One gearmotor drives two conveyor chains, and the rear chain moves sideways when the board width changes. The shaft must turn both chain wheels alike at any width. Positions run to the rear from the gearmotor's mounting face.

- Gearmotor: hexagon bore, 12.05 mm across flats, from −82, where it is closed, to 0.
- Front wheel: hexagon bore 12.1 mm, from 1 to 42, with an M4 set screw to hold the shaft endways.
- Rear wheel: same bore, 41 mm long, sliding by hand with the gearmotor off; its front face travels from 97 to 447.
- All bores open with a lead-in 15 mm across.
- Each wheel is stainless 303 and runs in its own bearing, 20.3 mm in pitch radius.
- Peak torque 8 N m at 39 rpm.
- A guard wall stands at 573.
- Solvent mist, no lubrication.
- 120 a year.

A round shaft would need a long keyway for the sliding wheel. Drawn hexagon bar, 12 mm across flats, drives all three bores as it comes and needs only sawing and deburring. Stainless 303 stays free of rust, so the rear wheel will not rust fast to it. The wheels are 303 too, and this pair can gall when it slides dry under load, so the width may be changed only with the gearmotor off.

The bar is 580 mm long. It reaches 78 mm into the gearmotor and ends 14 mm beyond the rear wheel at the widest setting, so that wheel is always driven over its full length.

The hexagon sees only 8,000 N mm / 325 mm³ = 25 MPa. Twist matters more, because it lets the rear chain lag. If all 8 N m went to the rear wheel at full width, the lag would be about 1 degree, or less than 0.5 mm of chain.

The corners measure 13.9 mm, less than the 15 mm lead-ins, so the sawn ends enter without turning.

The part in FreeCAD (millimetres):

```python
"""Drive shaft. z runs to the rear from its front end, 78 before the gearmotor's mounting face; SHAFT_Y counts from the machine's front.
Too long for the lathe: its ends are only sawn and deburred, and each bore that it enters has a lead-in wider than its corners"""

import math
import FreeCAD as App
import Part
from FreeCAD import Vector

SHAFT_AF = 12
SHAFT_Y = (150, 730)


def polar(r, angle):
    return r * math.cos(math.radians(angle)), r * math.sin(math.radians(angle))


def hexagon(af, z0, z1):
    points = [Vector(*polar(af / math.sqrt(3), 60 * k), z0) for k in range(6)]
    return Part.Face(Part.makePolygon(points + points[:1])).extrude(Vector(0, 0, z1 - z0))


shaft = hexagon(SHAFT_AF, 0, SHAFT_Y[1] - SHAFT_Y[0])

result = shaft
Part.show(result)
```
